The base of a ward robot has a sloping skirt, and this is the panel that closes one long side of it. Behind it are a battery and fuses, so it comes off at every battery change.

Its inner face lies on a plane at 45°, which is 325 mm from the robot's centre at 40 mm above the floor. The neighbouring end panels lie on 50° planes, 273 mm from the centre at the same height; flanges on them back your panel's slanting edges. The top plate of the skirt is at 245 mm.

M4 threads wait behind the panel: two at 68 mm height, 190 mm to either side of the middle, and three at 198 mm height, at the middle and 84 mm to either side. The deck also props it from behind, low down in the middle.

Shoes and trolley wheels will knock it, ankles will brush its lower edge, and it is wiped with disinfectant. Stay at least 30 mm off the floor. Yearly need: 20.

This is a cover that people touch and often remove, so it should be light, smooth and flat. I cut it by laser from 1.5 mm 5052 aluminium and coat it with white paint, which wipes clean. The prop behind it takes the kicks, so the sheet needs no ribs.

The outline follows the planes of the end panels: about 527 mm wide near the bottom, 205 mm at the top and 284 mm up the slope. It ends at 243 mm height, just under the top plate. There are no flanges on the slanting edges, so the panel lifts straight off its neighbours.

The lower edge is turned under by 135° with a 10 mm lip, so along the lip an ankle meets a round bend and not a cut edge. The lip ends 245 mm to either side of the middle, and the lower corners are rounded to 10 mm. Beyond each end of the lip, about 9 mm of straight edge and the corner itself are still cut edges, which would scratch an ankle if they were left sharp. So I have all cut edges rounded to 0.5 mm on both faces while the blank is flat, before it is bent and painted. The lowest point is 38 mm above the floor. Five 4.5 mm holes take the M4 screws.

CAD program (build123d, mm):

```python
"""Side panel, drawn lying flat: the origin is on its inner face, in the middle and 40 mm above the floor; x runs level, y up the slope and z outward."""

import math
from build123d import *

SKIN = 1.5
CLEAR = {2.9: 3.2, 3: 3.4, 4: 4.5, 4.2: 4.5, 5: 5.5, 6: 6.6, 8: 9}  # clearance holes
RIM_Z = 40
PANEL_TOP = 243
SKIRT_X, SKIRT_Y = 273, 325
END_SLOPE, SIDE_SLOPE = 50, 45
LOW_SCREW_Z, HIGH_SCREW_Z = 68, 198
SIDE_FACE = (90, SKIRT_Y, SIDE_SLOPE, (-190, 190), (-84, 0, 84))
END_FACE = (0, SKIRT_X, END_SLOPE, (-242, 242), (-120, 0, 120))
PANEL_CORNER = 10
RIM_LIP = 10
RIM_ENDS = 28
RIM_ROLL = 3
FROM_EDGE = (Align.CENTER, Align.MIN)


def sin(angle):
    return math.sin(math.radians(angle))


def cos(angle):
    return math.cos(math.radians(angle))


def tan(angle):
    return math.tan(math.radians(angle))


def polar(r, azimuth, z=0):
    return Vector(r * cos(azimuth), r * sin(azimuth), z)


def up_slope(face, z):
    return (z - RIM_Z) / sin(face[2])


def pierce(points, d):
    """Round holes in the sketch."""
    with Locations(*points):
        Circle(d / 2, mode=Mode.SUBTRACT)


def edge(azimuth, reach, along=0):
    """The start of a bend on a sheet's underside: x along the bend, y outward."""
    across = polar(1, azimuth - 90)
    return Plane(polar(reach, azimuth) + across * along, across, (0, 0, 1))


def flange_plane(start, t, angle, r=None):
    pivot = t + (r or t) if angle > 0 else -(r or t)
    return Plane(start.location * Pos(0, 0, pivot) * Rot(angle, 0, 0) * Pos(0, 0, -pivot))


def bend(start, wide, t, angle, r=None):
    """Adds a bend (up, if positive), and gives the plane in which its flange is sketched."""
    pivot = start.from_local_coords((0, 0, t + (r or t) if angle > 0 else -(r or t)))
    section = Face(Wire.make_polygon([start.from_local_coords((x * wide / 2, 0, z)) for x, z in ((-1, 0), (1, 0), (1, t), (-1, t))]))
    revolve(section, Axis(pivot, start.x_dir * math.copysign(1, angle)), abs(angle))
    return flange_plane(start, t, angle, r)


def hip_lean(face, other):
    """The angle between a panel's rim and its hip."""
    return math.degrees(math.atan2(tan(other[2]), sin(face[2])))


def panel_outline(face, other, inset=0):
    """From the right end of the rim, counter-clockwise; inset is taken off the hips."""
    lean, high = hip_lean(face, other), up_slope(face, PANEL_TOP)
    low, top = (other[1] - y / tan(lean) - inset / sin(lean) for y in (RIM_ROLL, high))
    return [(low, RIM_ROLL), (top, high), (-top, high), (-low, RIM_ROLL)]


def rim_lip(face, start, end):
    """The rim is turned under from start to end, so that an ankle meets a round bend there."""
    with BuildSketch(bend(edge(270, -RIM_ROLL, -(start + end) / 2), abs(end - start), SKIN, face[2] - 180)) as lip:
        Rectangle(abs(end - start), RIM_LIP, align=FROM_EDGE)
    extrude(lip.sketch, SKIN)


def panel_screws(face):
    return [(x, up_slope(face, LOW_SCREW_Z)) for x in face[3]], [(x, up_slope(face, HIGH_SCREW_Z)) for x in face[4]]


with BuildPart() as panel:
    with BuildSketch() as flat:
        Polygon(*panel_outline(SIDE_FACE, END_FACE), align=None)
        fillet(flat.vertices().group_by(Axis.Y)[0], PANEL_CORNER)
        pierce(sum(panel_screws(SIDE_FACE), []), CLEAR[4])
    extrude(amount=SKIN)  # drawn with square edges; all cut edges are rounded to 0.5 on the flat blank
    rim_lip(SIDE_FACE, RIM_ENDS - SKIRT_X, SKIRT_X - RIM_ENDS)

result = panel.part
```
